Between a robot's wrist and its last reducer sits a housing for the shaft that drives the reducer. Measured from the wrist's centre along that shaft, the wrist offers a 40 mm bore and a face at 50 mm, 81 mm across; the reducer's 48 mm spigot reaches 10 mm back from its seat at 70 mm, and six M4 screws on a 71 mm circle pass through reducer and housing into the wrist. Two bearings, 28 x 8 mm, start at 31.5 and 51 mm, and a gear ends at 31 mm. In a crash the joint bears about 300 N m. Reducer grease needs an outlet at the side that a fitter can reach. Make 400 a year, as light as is sensible.

This housing hangs at the end of the arm, so I turn it from 6061 aluminium. Pilot, spigot seat and bearing seats are all concentric.

A 39.97 mm pilot with an O-ring groove enters the wrist. Above it stands a flange 82 mm across and 20 mm thick, which fills the space between wrist and reducer. The six screws pass through it. At 300 N m the hardest pulled bears about 4 x 300 / (6 x 0.071) = 2.8 kN, which an M4 holds.

The bearing near the gear rests on a shoulder at 39.5 mm and takes the gear's thrust. The other seat is 0.5 mm deeper than its bearing needs, so the shaft alone sets that bearing's place, and the housing's step doesn't pinch it. Between them a 24 mm bore keeps the wall thick under the O-ring groove.

For the grease, a 4 mm hole in the floor of the reducer's seat meets a cross hole. That ends in an M6 plug thread on the rim, clear of the screws.

The part in build123d (millimetres):

```python
"""Wrist nose."""

import math
from dataclasses import dataclass
from build123d import *

RING_LEAD_IN = 1
PILOT_PLAY = 0.03
G7 = 0.02
THREAD_PITCH = {3: 0.5, 4: 0.7, 5: 0.8, 6: 1, 8: 1.25, 10: 1.5, 12: 1.75, 16: 2, 32: 1.5}
TAP_DRILL = {3: 2.5, 4: 3.3, 5: 4.2, 6: 5, 8: 6.8, 10: 8.5, 12: 10.2, 16: 14, 32: 30.5}
CLEARANCE = {3: 3.4, 4: 4.5, 5: 5.5, 6: 6.6, 8: 9, 10: 11, 12: 13.5, 16: 18}
WRIST_NECK_D = 82
WRIST_FACE = -50
NOSE_PILOT = 40
J6_SEAT_Z = -70
BEVEL_BACK = 31
SHIM_T = 0.5
WRIST_PLUG_M = 6
NOSE_PLUG_Z = 56
NOSE_WAY_R = 18
BEARINGS = {"6001": (12, 28, 8, 17.1), "6704": (20, 27, 4, 22.3), "6806": (30, 42, 7, 33.8), "6814": (70, 90, 10, 76.4)}  # bore, outside, width, inner ring
RING_GROOVE = {2: (1.5, 2.65), 3: (2.5, 4)}  # an O-ring's cord: depth and width of its groove


@dataclass(frozen=True)
class Reducer:
    """z = 0 is the input side of the flange, and +z points to the output. Its dowel stands on the output's bolt circle, and grease passes through its port; an open one has a mouth at its back."""
    d: float
    flange: float
    spigot: float
    back: float
    body: float
    body_end: float
    out_d: float
    front: float
    pcd: float
    count: int
    screw: int
    out_pcd: float
    out_count: int
    out_screw: int
    hub: float
    bore: float
    cam_d: float
    cam_end: float
    dowel: int
    dowel_turn: float
    cord: int = 0
    port: tuple = ()
    pilot: float = 0
    mouth: float = 0


J6_GEAR = Reducer(79, 10, 48, 10, 58, 21, 50, 23, 71, 6, 4, 35, 8, 4, 16, 14, 36, 8, 3, 180, cord=2, mouth=37)


def spot(way, level, u=0, v=0):
    return Vector({"X": (level, u, v), "Y": (u, level, v), "Z": (u, v, level)}[way[-1]])


def toward(way):
    return spot(way, -1 if way[0] == "-" else 1)


def facing(way, level, u=0, v=0, turn=0):
    """A place on a face: its z points out of the face, and its x along u."""
    return Plane(spot(way, level, u, v), spot(way, 0, 1, 0), toward(way)).location * Rot(0, 0, turn)


def ring(pcd, count, start=None, at=(0, 0)):
    """A bolt circle; its first hole lies half a pitch from the u axis unless a start is given."""
    start = 180 / count if start is None else start
    return [(at[0] + pcd / 2 * math.cos(a), at[1] + pcd / 2 * math.sin(a)) for a in (math.radians(start + 360 * k / count) for k in range(count))]


def tangents(way, level, circles):
    """Arcs and their tangents, one after the other, counter-clockwise round circles of (u, v, radius)."""
    on = lambda c, a: spot(way, level, c[0] + c[2] * math.cos(a), c[1] + c[2] * math.sin(a))
    pairs = list(zip(circles, circles[1:] + circles[:1]))
    normals = [math.atan2(b[1] - a[1], b[0] - a[0]) - math.acos((a[2] - b[2]) / math.dist(a[:2], b[:2])) for a, b in pairs]
    edges = []
    for (a, b), came, goes in zip(pairs, normals[-1:] + normals[:-1], normals):
        if abs(a[2]) > 1e-6:
            turn = (goes - came) % math.tau if a[2] > 0 else -((came - goes) % math.tau)
            edges.append(Edge.make_three_point_arc(on(a, came), on(a, came + turn / 2), on(a, goes)))
        edges.append(Edge.make_line(on(a, goes), on(b, goes)))
    return edges


def outline(way, level, circles, inset=0):
    """A sketch round circles of (u, v, radius)."""
    circles = [(u, v, r - inset) for u, v, r in circles]
    if len(circles) == 1:
        u, v, r = circles[0]
        return Face(Wire.make_circle(r, Plane(spot(way, level, u, v), spot(way, 0, 1, 1), spot(way, 1))))
    return Face(Wire(tangents(way, level, circles)))


def prism(way, a, b, circles, inset=0):
    return Solid.extrude(outline(way, a, circles, inset), spot(way, b - a))


def rod(way, a, b, d, at=(0, 0)):
    return prism(way, a, b, [(*at, d / 2)])


def chamfered(points):
    """A profile of (r, z) or (r, z, chamfer) as plain points."""
    out = []
    for before, p, after in zip(points[-1:] + points[:-1], points, points[1:] + points[:1]):
        out += [tuple(p[i] + (q[i] - p[i]) * p[2] / math.dist(p[:2], q[:2]) for i in (0, 1)) for q in (before, after)] if len(p) > 2 else [p]
    return out


def section(points):
    """Half the section of a round piece, to be revolved about z."""
    return Face(Wire.make_polygon([(r, 0, z) for r, z in chamfered(points)]))


def lathed(points):
    return Solid.revolve(section(points), 360, Axis.Z)


@dataclass
class Holes:
    """kind: "drill", "flat" (a counterbore or spot face), "ream" or "tap" (d is the thread, depth its length)."""
    kind: str
    way: str
    level: float
    points: list
    d: float
    depth: float
    over: float = 0
    through: float = 0

    @property
    def drill(self):
        return TAP_DRILL[self.d] if self.kind == "tap" else round(self.d, 1) - 0.2 if self.kind == "ream" else self.d

    @property
    def drilled(self):
        return self.through or self.depth + (3 * THREAD_PITCH[self.d] if self.kind == "tap" else 2 if self.kind == "ream" else 0)

    @property
    def tip(self):
        """Drills over 25 have a flat bottom."""
        return 0 if self.kind == "flat" or self.drill > 25 else self.drill / 2 / math.tan(math.radians(59))

    def solids(self):
        r, core = self.d / 2, self.drill / 2
        step = [(core, -self.drilled), (core, -self.depth)] if core < r else []
        hole = lathed([(0, -self.drilled - self.tip), *step, (r, -self.depth), (r, self.over), (0, self.over)])
        return [facing(self.way, self.level, *p) * hole for p in self.points]

    def places(self, lift=0):
        return [facing(self.way, self.level, *p) * Pos(0, 0, lift) for p in self.points]


@dataclass
class RingGroove:
    """The groove of an O-ring, turned at z in a spigot of d."""
    d: float
    z: float
    cord: float
    way = ""

    @property
    def root(self):
        return self.d - 2 * RING_GROOVE[self.cord][0]

    @property
    def ends(self):
        return self.z - RING_GROOVE[self.cord][1] / 2, self.z + RING_GROOVE[self.cord][1] / 2

    def solids(self):
        return [rod("Z", *self.ends, self.d + 1) - rod("Z", *self.ends, self.root)]


def machine(features):
    """Cuts the features, one after the other, from the piece that is being built."""
    for feature in features.values():
        add(feature.solids(), mode=Mode.SUBTRACT)


def case_bolts(gear, at=(0, 0)):
    return ring(gear.pcd, gear.count, 0 if gear.count == 6 else None, at)


SEAT_R = (BEARINGS["6001"][1] + G7) / 2
FLOAT = 0.5
GEAR_BEARING_Z = BEVEL_BACK + SHIM_T
THRUST_Z = GEAR_BEARING_Z + 8
J6_BEARING_Z = 51
NOSE_FLOOR = -J6_SEAT_Z - J6_GEAR.back - 0.5
WRIST_NOSE = [(SEAT_R, BEVEL_BACK, 0.3), ((NOSE_PILOT - PILOT_PLAY) / 2, BEVEL_BACK, 0.5), ((NOSE_PILOT - PILOT_PLAY) / 2, -WRIST_FACE), (WRIST_NECK_D / 2, -WRIST_FACE, 0.5), (WRIST_NECK_D / 2, -J6_SEAT_Z, 0.5),
              (J6_GEAR.spigot / 2, -J6_SEAT_Z, RING_LEAD_IN), (J6_GEAR.spigot / 2, NOSE_FLOOR), (SEAT_R, NOSE_FLOOR, 0.3), (SEAT_R, J6_BEARING_Z - FLOAT), (12, J6_BEARING_Z - FLOAT), (12, THRUST_Z), (SEAT_R, THRUST_Z)]
WRIST_NOSE_CUTS = {
    "O-ring groove": RingGroove(NOSE_PILOT, 43, 2),
    "screw holes": Holes("drill", "+Z", -J6_SEAT_Z, case_bolts(J6_GEAR), CLEARANCE[4], WRIST_FACE - J6_SEAT_Z + 1),
    "grease way": Holes("drill", "+Z", NOSE_FLOOR, [(0, NOSE_WAY_R)], 4, NOSE_FLOOR - NOSE_PLUG_Z + 1),
}
NOSE_OUTLET = {
    "grease plug face": Holes("flat", "+Y", WRIST_NECK_D / 2, [(0, NOSE_PLUG_Z)], 10.5, 1.5, over=1),
    "grease plug thread": Holes("tap", "+Y", WRIST_NECK_D / 2 - 1.5, [(0, NOSE_PLUG_Z)], WRIST_PLUG_M, 8, through=WRIST_NECK_D / 2 - 1.5 - NOSE_WAY_R),
}
profile = WRIST_NOSE
features = NOSE_OUTLET | WRIST_NOSE_CUTS

with BuildPart() as part:
    revolve(section(profile), Axis.Z)
    machine(features)

result = part.part
```
